- Plain bearing for a round steel rack inside a picker's aluminium swing head.
- Datum: the pinion's axis, which crosses 36.5 mm from the sleeve's own; z along the sleeve.
- Rack: ground to 24.92 mm, 70.7 mm long. Its upper end moves between z = 14 and 56.5, at up to 57 mm/s, greased.
- Pinion: 57 mm over its teeth, 21 mm wide; it must reach the rack's teeth.
- Seat in the head: bore of 28 mm from z = 62 down to −48, where it narrows to 26.
- A cylinder's 28 mm spigot fills the top 3 mm of that bore.
- Load: the teeth push the rack away from the pinion with about 0.4 kN.
- Six hundred are needed a year.

Steel sliding in aluminium would wear the head, so a replaceable bronze sleeve takes the rack. It is turned from phosphor bronze with a 25 mm bore. The outside is 28.04 mm, a light press fit in the 28 mm seat.

It runs from the seat's shoulder at z = −48 to 58.7, so 0.3 mm stays free below the spigot. Shoulder and spigot shut it in, and it needs no other fixing.

The pinion's teeth come within 8 mm of the sleeve's axis. A milled window cuts the wall away from 7 mm outward, which leaves 1 mm clear. At the sleeve's outside the pinion is 35 mm high, so the window is 38.

About 248° of the bore remain beside the window, on the side that the teeth push towards. Above and below it stand full rings of 40 and 29 mm; at each end of its travel the rack runs in one of them and in the open part. Chamfers of 0.4 mm ease the pressing.

The part in build123d (millimetres):

```python
"""Rack sleeve. Carries its rack on both sides of the mesh; the pinion reaches in through the window. It is shut in between the bore's shoulder and the cylinder's spigot."""

from build123d import *

HEAD_TOP = 62
RACK_D = 25
SLEEVE_D = 28
SLEEVE_WINDOW = (7, 19)
SWING_SPIGOT = 3
SLEEVE_LOW, SLEEVE_TOP = -48, HEAD_TOP - SWING_SPIGOT - 0.3
PRESS = 0.02
CUT = Mode.SUBTRACT


def profile(*corners, mode=Mode.ADD):
    """A polygon in the current sketch; a third number rounds that corner."""
    face = Face(Wire.make_polygon([corner[:2] for corner in corners]))
    for x, y, radius in (corner for corner in corners if len(corner) == 3):
        face = face.fillet_2d(radius, [face.vertices().sort_by_distance((x, y, 0))[0]])
    add(face, mode=mode)


def block(x0, x1, y0, y1, z0, z1, mode=Mode.ADD):
    with Locations((x0, y0, z0)):
        Box(x1 - x0, y1 - y0, z1 - z0, align=Align.MIN, mode=mode)


def turned(*corners):
    """Revolves (radius, z) about the z axis."""
    with BuildSketch(Plane.XZ) as section:
        profile(*corners)
    revolve(section.sketch, Axis.Z)


a, b, (flat, half) = RACK_D / 2, SLEEVE_D / 2 + PRESS, SLEEVE_WINDOW
with BuildPart() as sleeve:
    rim = [(a, 0.4), (a + 0.4, 0), (b - 0.4, 0), (b, 0.4)]
    turned(*[(r, SLEEVE_TOP - z) for r, z in rim], *[(r, SLEEVE_LOW + z) for r, z in reversed(rim)])
    block(flat, SLEEVE_D, -SLEEVE_D, SLEEVE_D, -half, half, CUT)

result = sleeve.part
```
